- Job: in the angle lock of a ham stand, pass the clamping force through a bracket wall onto a greased stack of friction plates. The wall itself must not be bent.
- Datum: the stack's outer face, on the axle's axis; distances run outward.
- Wall: 3 mm steel, from 3.5 to 6.5 mm, with a 20 mm H7 hole.
- Stack: plates with 14.3 mm holes. A 14 mm tube inside them stands 1 mm proud and must never be touched, even after 1 mm of wear.
- A 9.9 mm stem runs through on the axis.
- A disc spring, 20 mm outside and 10.2 mm inside, bears on the outer end and must stay clear of the wall after the same wear.
- Load: 9 kN when someone heaves on the lock. Movement is under 1 mm.
- Salt, fat and grease; 1,500 a year.

The force has to cross the wall without touching it, so this is a short piston. It is 19.9 mm across, which leaves 0.1 mm in the 20 mm hole, and 8 mm long. It stands 1.5 mm out of the wall when new and still 0.5 mm after 1 mm of wear, so the spring never lands on the bracket.

The pressing face has a recess, 15 mm across and 3 mm deep. The tube enters it by 1 mm and has 2 mm left. That leaves a pressing ring from 15 to 18.9 mm inside the chamfer, 104 mm². At 9 kN it sees 87 MPa, against about 210 for 304 stainless, which also stands the salt with no plating to wear off the sliding fit.

It is turned from bar. Face, recess, 10 mm bore and outside are cut in one chucking, so they run true to each other; the spring's seat is faced in a second. Both outer edges have 0.5 mm chamfers.

The model, in FreeCAD:

```python
"""Plunger."""

import FreeCAD as App
import Part
from FreeCAD import Vector

EDGE = 0.5  # chamfer of turned edges
AXLE_HOLE = 10
HUB_D = 20
PLUNGER_D, PLUNGER_L, PLUNGER_RECESS, PLUNGER_DEPTH = HUB_D - 0.1, 8, 15, 3  # it slides in the bracket's wall, so the wall need not flex

plunger = Part.makeCylinder(PLUNGER_D / 2, PLUNGER_L)
rims = [e for e in plunger.Edges if isinstance(e.Curve, Part.Circle)]
plunger = plunger.makeChamfer(EDGE, rims)

hole = Part.makeCylinder(AXLE_HOLE / 2, PLUNGER_L + 2, Vector(0, 0, -1))
recess = Part.makeCylinder(PLUNGER_RECESS / 2, PLUNGER_DEPTH + 1, Vector(0, 0, -1))
plunger = plunger.cut(hole).cut(recess)

result = plunger
Part.show(result)
```
